A three-wheeled outdoor sweeping robot has its front castor under two lengthwise rails. This part leads the castor's load sideways from a rail into the side plate beside it.

- Datum: the rail's outer face is x = 0. The side plate's inner face is parallel to it at x = 85 mm.
- The rail is a 30 mm square tube. Its top lies against the underside of a floor plate at z = 0, its bottom at z = -30 mm.
- Load: 2.1 kN up or down at the rail's face, shock included.
- The part may not stand below the rail.
- Wet, gritty surroundings.
- 120 a year.

The load acts 85 mm from the side plate, so the worst case is a cantilever with 2,100 × 85 = 179 N m at the plate. A 30 × 30 × 2 mm square tube has a section modulus of about 1,800 mm³, which gives 100 MPa against the 235 MPa yield of S235. It also matches the rail's height, so its top meets the floor plate and nothing hangs below.

Square-sawn ends are all it needs: both neighbours are flat and parallel, and the 85 mm length fills the gap. It is welded at both ends, which would seal the tube. A 5 mm hole in the bottom wall at mid-length lets hot gas out during welding and when the powder coat is baked. Bending there is half of that at the plate, so the hole costs no useful strength.

CAD program (CadQuery, mm):

```python
"""Rail stub. Leads the castor's load from a rail into its side plate.

Drawn on end: z runs from the rail's face to the side plate, and the origin is in the middle of the section.
+y is up in the robot, so the wall with the hole faces down, away from the floor plate.
"""

import cadquery as cq

PLATE_IN = 230
TUBE = 30
TUBE_WALL = 2
TUBE_VENT = 5
RAIL_X = 130
STUB_L = PLATE_IN - RAIL_X - TUBE / 2
length = STUB_L

bore = (
    cq.Workplane("XY")
    .rect(TUBE - 2 * TUBE_WALL, TUBE - 2 * TUBE_WALL)
    .extrude(length)
    .edges("|Z")
    .fillet(TUBE_WALL)
)
vent = cq.Workplane("XZ", origin=(0, 0, length / 2)).circle(TUBE_VENT / 2).extrude(TUBE)

tube = (
    cq.Workplane("XY")
    .rect(TUBE, TUBE)
    .extrude(length)
    .edges("|Z")
    .fillet(2 * TUBE_WALL)
    .cut(bore)
    .cut(vent)
)

result = tube
```
